- Clamps the crank arm of a fishing reel on its shaft, and is in full view.
- Datum: the arm's outer face, z outward.
- The shaft's thread, M7 × 0.75, begins at z = 0.6, and the shaft ends at z = 7.5. The shaft's two flats, 5 mm apart, run on through the whole thread.
- A retainer, 1 mm thick, lies on the arm round the nut. Its twelve-pointed hole fits a hexagon 10 mm across flats and stops the nut turning.
- Owners remove it with a 10 mm spanner to clean the reel.
- The crank passes up to 9.2 N m, partly by the nut's clamping.
- Salt water lies on it, and hands and line brush past it.
- Needed: 12,000 a year.

Salt water, bare metal and a spanner call for stainless 316. Hexagon bar, 10 mm across flats, is sawn and turned, so the flats need no milling; the nut is then polished.

It is 10 mm high and closed at the top, which covers the shaft's end and gives line nothing to catch on. The thread runs 8.25 mm deep. That is 0.75 mm more than the shaft stands out, so the nut clamps the arm before it can bottom. About 6.4 mm of thread engages, but the shaft's flats leave only some 55% of each turn, so it holds like 3.5 mm of full thread. That is enough: 4 N m on the spanner pulls with about 2.9 kN, which puts some 75 MPa of shear on the nut's thread, and 316 yields in shear at about 120 MPa.

The wall between thread and flats is 1.5 mm. The hexagon stays full for the first 7.5 mm, enough for the retainer and a spanner above it. Then the nut narrows to a round top, 9.8 mm across, with a 0.6 mm edge radius.

The model, in FreeCAD:

```python
"""Handle nut."""

import math

import FreeCAD as App
import Part
from FreeCAD import Vector

nut_thread = 7
nut_flats = 10
nut_h = 10

nut_bore_z, nut_thread_l = nut_h - 0.6, 8.25  # M7 x 0.75

outside = Part.makePolygon([
    Vector(0, nut_thread / 2, 0),
    Vector(0, 5.4, 0),
    Vector(0, 5.75, 0.2),
    Vector(0, 5.75, nut_h - 2.5),
    Vector(0, 4.9, nut_h - 2),
    Vector(0, 4.9, nut_h - 0.6),
])
rounding = Part.Arc(
    Vector(0, 4.9, nut_h - 0.6),
    Vector(
        0,
        4.9 - 0.6 + 0.6 * math.cos(math.radians(45)),
        nut_h - 0.6 + 0.6 * math.sin(math.radians(45)),
    ),
    Vector(0, 4.9 - 0.6, nut_h),
).toShape()
inside = Part.makePolygon([
    Vector(0, 4.9 - 0.6, nut_h),
    Vector(0, 0, nut_h),
    Vector(0, 0, nut_bore_z),
    Vector(0, 3.15, nut_bore_z),
    Vector(0, 3.15, nut_thread_l),
    Vector(0, nut_thread / 2, nut_thread_l),
    Vector(0, nut_thread / 2, 0),
])
profile = Part.Face(Part.Wire(outside.Edges + [rounding] + inside.Edges))
nut = profile.revolve(Vector(0, 0, 0), Vector(0, 0, 1), 360)

corner_r = nut_flats / math.cos(math.radians(30)) / 2
corners = [
    Vector(
        corner_r * math.cos(math.radians(60 * i)),
        corner_r * math.sin(math.radians(60 * i)),
        0,
    )
    for i in range(6)
]
hexagon = Part.Face(Part.makePolygon(corners + corners[:1])).extrude(Vector(0, 0, nut_h))

result = nut.common(hexagon)
Part.show(result)
```
